Watertight body of a small underwater thruster. It holds the motor and shaft seal, and passes 6.5 W of heat to the water. Stations run back from its front outer face.

- Motor: 24.4 mm across, from 7.5 to 38.5 mm, bedded in conductive paste. Its terminals and their capacitor reach 44.3 mm. The front face has a boss 6.4 mm across and 3 mm high, and two 2.5 mm holes 17 mm apart that can fix its angle.
- Shaft: 2 mm, out through the front.
- Lip seal: for a 6 mm seat, from 1 to 3.5 mm; behind it a washer 5.9 × 0.8 mm.
- Rear closure: bonded in a 28.6 mm mouth, from 44.5 to 50 mm.
- Clamp band: 12 mm wide, centred at 23.8 mm, for a 31 mm diameter.
- Loads: 6 N along the shaft, and one metre of water.
- 50,000 a year.

One ABS moulding, open only at the rear and for the shaft, leaves no seam along the side to leak. The outside tapers 0.6° both ways from the middle of the clamp band, so the parting line and gate are hidden under the band. The wall is 2 mm there.

Six ribs, 0.9 mm wide at their rear ends and about 1.5 mm at the motor's front, centre the motor on a 24.6 mm seat at its front. Between them remain channels of 1.1 to 1.5 mm for the paste, since air in that gap would insulate the motor. Two 2.1 mm pegs enter the motor's face holes and set its angle.

One core forms the bore and both seats of the nose, which keeps seal and motor in line. The seal sits in a 6 mm pocket behind a 1 mm front web with a 2.6 mm shaft hole. A cone from 6.55 mm leads the seal in and leaves room for the motor's boss.

The model, in CadQuery:

```python
"""Shell. Its axis is Z, which points to the front. The origin is at mid-length, so the front outer face lies at z = 25. Names ending in _X are stations along this axis."""

import math
import cadquery as cq

DRAFT = 0.6  # the shell tapers so much both ways from its parting line, under the band
CORE_DRAFT = 0.7
SLOPE, CORE_SLOPE = math.tan(math.radians(DRAFT)), math.tan(math.radians(CORE_DRAFT))
LEAD_IN = 0.3
SHELL_D, SHELL_L, SHELL_END_R = 31, 50, 2.5
SHELL_WALL, END_WALL = 2, 1.8  # at the parting line and in the front face
MOUTH_D, MOUTH_L = 28.6, 5.5  # step for the closure
RIBS, RIB_W, RIB_ROOT_R = 6, 0.9, 0.4
MOTOR_SEAT_D = 24.6  # between the ribs
NOSE_WALL, NOSE_HOLE_D, NOSE_BOSS_D = 1, 2.6, 8.6
PEG_D, PEG_H = 2.1, 0.9  # the pegs clock the motor
SEAL_D = 6
SEAL_W = 2.5
BACKING_T = 0.8
BACKING_PLAY = 0.2
BOSS_SEAT_D = 6.55  # a cone round the backing washer leads the seal from here into its seat
CAN_L = 31
BOSS_H = 3
BOSS_ROOT_R = 0.4
FACE_HOLE_PITCH = 17
BAND_X = 1.2
NOSE_X, TAIL_X = SHELL_L / 2, -SHELL_L / 2
SEAL_X = NOSE_X - NOSE_WALL - SEAL_W
BACKING_X = SEAL_X - BACKING_T
CAN_X = BACKING_X - BACKING_PLAY - BOSS_H
PLATE_X = CAN_X - CAN_L
STEP_X = TAIL_X + MOUTH_L


def outline(*corners):
    """A polygon through corners (x, y) or (x, y, corner radius)."""
    points = [c[:2] for c in corners]
    sketch = cq.Sketch().polygon(points + points[:1])
    for c in corners:
        if len(c) > 2:
            corner = cq.selectors.NearestToPointSelector((c[0], c[1], 0))
            sketch = sketch.reset().vertices(corner).fillet(c[2])
    return sketch.reset()


def turned(*corners):
    """A half section (radius, z) revolved about Z."""
    return cq.Workplane("XZ").placeSketch(outline(*corners)).revolve(360, (0, 0, 0), (0, 1, 0))


def shell_r(z):
    return SHELL_D / 2 - SLOPE * abs(z - BAND_X)


def bore_r(z):
    return SHELL_D / 2 - SHELL_WALL - CORE_SLOPE * (z - BAND_X)


def mouth_r(z):
    return MOUTH_D / 2 - CORE_SLOPE * (z - TAIL_X)


def skin():
    """The outside of shell and closure together."""
    return turned((0, TAIL_X), (shell_r(TAIL_X), TAIL_X, SHELL_END_R), (SHELL_D / 2, BAND_X), (shell_r(NOSE_X), NOSE_X, SHELL_END_R), (0, NOSE_X))


def make_shell():
    step, floor, rib_end, boss_end = STEP_X, NOSE_X - END_WALL, PLATE_X, CAN_X + BOSS_ROOT_R + 0.1
    room = turned(
        (0, TAIL_X - 1), (mouth_r(TAIL_X - 1), TAIL_X - 1), (mouth_r(step), step), (bore_r(step) + 0.2, step), (bore_r(step + LEAD_IN), step + LEAD_IN), (bore_r(floor), floor, 0.8),
        (NOSE_BOSS_D / 2 + CORE_SLOPE * (floor - boss_end), floor, 0.5), (NOSE_BOSS_D / 2, boss_end), (0, boss_end))
    seats = turned(
        (0, boss_end), (BOSS_SEAT_D / 2 + LEAD_IN, boss_end), (BOSS_SEAT_D / 2, boss_end + LEAD_IN), (BOSS_SEAT_D / 2 - CORE_SLOPE * BOSS_H, BACKING_X),
        (SEAL_D / 2, SEAL_X), (SEAL_D / 2, SEAL_X + SEAL_W), (NOSE_HOLE_D / 2, SEAL_X + SEAL_W), (NOSE_HOLE_D / 2, NOSE_X), (0, NOSE_X))
    motor_room = turned(
        (0, rib_end), (MOTOR_SEAT_D / 2 + SLOPE * (CAN_X - rib_end) + 0.4, rib_end), (MOTOR_SEAT_D / 2 + SLOPE * (CAN_X - rib_end - 1), rib_end + 1), (MOTOR_SEAT_D / 2, CAN_X),
        (NOSE_BOSS_D / 2 + 0.8, CAN_X), (NOSE_BOSS_D / 2 - 0.5, boss_end + 1), (0, boss_end + 1))
    rib = (
        cq.Workplane("XY", origin=(0, 0, rib_end))
        .moveTo(NOSE_BOSS_D / 2 - 0.3, 0)
        .rect(bore_r(0) + 0.8 - NOSE_BOSS_D / 2, RIB_W, centered=(False, True))
        .extrude(floor + 0.3 - rib_end, taper=-DRAFT)
        .cut(motor_room)
    )
    peg_end = CAN_X - PEG_H
    peg = turned(
        (0, peg_end), (PEG_D / 2 - 0.2, peg_end), (PEG_D / 2, peg_end + LEAD_IN),
        (PEG_D / 2 + 0.07, floor + LEAD_IN), (0, floor + LEAD_IN)).translate((FACE_HOLE_PITCH / 2, 0, 0))

    shell = skin().cut(room)
    for i in range(RIBS):
        shell = shell.union(rib.rotate((0, 0, 0), (0, 0, 1), i * 360 / RIBS))
    roots = shell.edges().filter(lambda e: e.geomType() != "LINE" and e.BoundingBox().zlen > CAN_L)
    shell = roots.fillet(RIB_ROOT_R)
    shell = shell.union(peg).union(peg.rotate((0, 0, 0), (0, 0, 1), 180))
    return shell.cut(seats)


result = make_shell()
```
